Please design the straight, horizontal member that carries a quadcopter's rotor out from its coupling.

Datum is the shoulder of the coupling's spigot. The spigot enters the member for 50 mm and is 41.75 mm across. The motor's mount enters from the far end for 36 mm, also 41.75 across, and its shoulder is 258 mm from the datum. Each fitting has a pressed 3 mm dowel and an M3 thread in its underside: dowels at 30 and 246 mm, threads at 43 and 234 mm. The dowels set the rotor upright.

A coupling collar with a 44.8 mm bore must slide along the outside. Two 4.5 mm power leads and a signal lead run inside.

The rotor lifts 59 N, 324 mm from the datum. Rain and condensation can get in. Each aircraft has four, so 480 a year.

Between a 41.75 fitting and a 44.8 collar there is room for little more than one tube: 44.45 outside with a 1.2 wall. It leaves 0.15 mm all round for adhesive inside and 0.17 for the collar outside.

In 6061-T6 the worst bending is 59 x 324 / 1,717 mm³ = 11 MPa. Between the shoulders it bends by about 0.2 mm. It is sawn to 258 mm, then drilled and reamed.

All holes are underneath. The two dowel holes are reamed to 3.02. That 0.02 play, at 22 mm radius, lets the rotor lean only 0.05°. The screw holes are 3.4, so that they don't fight the dowels. A 3 mm drain sits 60 mm from the datum, just past the spigot's end, where water would collect. With a threefold stress rise at its edge, it sees about 27 MPa.

The part in CadQuery (millimetres):

```python
"""Arm tube. It stands along z with the datum at z = 0; +x is its underside in the aircraft."""

import cadquery as cq

CLEAR = {3: 3.4, 4: 4.5}
PIN_D = 3
PIN_PLAY = 0.02
ROTOR_R = 600
COUPLING_R = 272
FLANGE_T = 4
TUBE_D, TUBE_WALL = 44.45, 1.2
NECK_X = 66  # from the rotor axis to the tube's end
TUBE_R = COUPLING_R + FLANGE_T
TUBE_L = ROTOR_R - NECK_X - TUBE_R
TUBE_SCREWS = (43, TUBE_L - 24)
TUBE_PINS = (30, TUBE_L - 12)
TUBE_DRAIN = (60, 3)  # place and size, under the tube


def make_ring(outside, bore, length):
    """A plain tube, standing on z = 0."""
    return cq.Workplane("XY").circle(outside / 2).circle(bore / 2).extrude(length)


def make_arm_tube():
    tube = make_ring(TUBE_D, TUBE_D - 2 * TUBE_WALL, TUBE_L)
    side = cq.Workplane("YZ", origin=(TUBE_D / 2, 0, 0))
    for places, d in ((TUBE_SCREWS, CLEAR[3]), (TUBE_PINS, PIN_D + PIN_PLAY), (TUBE_DRAIN[:1], TUBE_DRAIN[1])):
        tube = tube.copyWorkplane(side).pushPoints([(0, z) for z in places]).hole(d, 5)
    return tube


result = make_arm_tube()
```
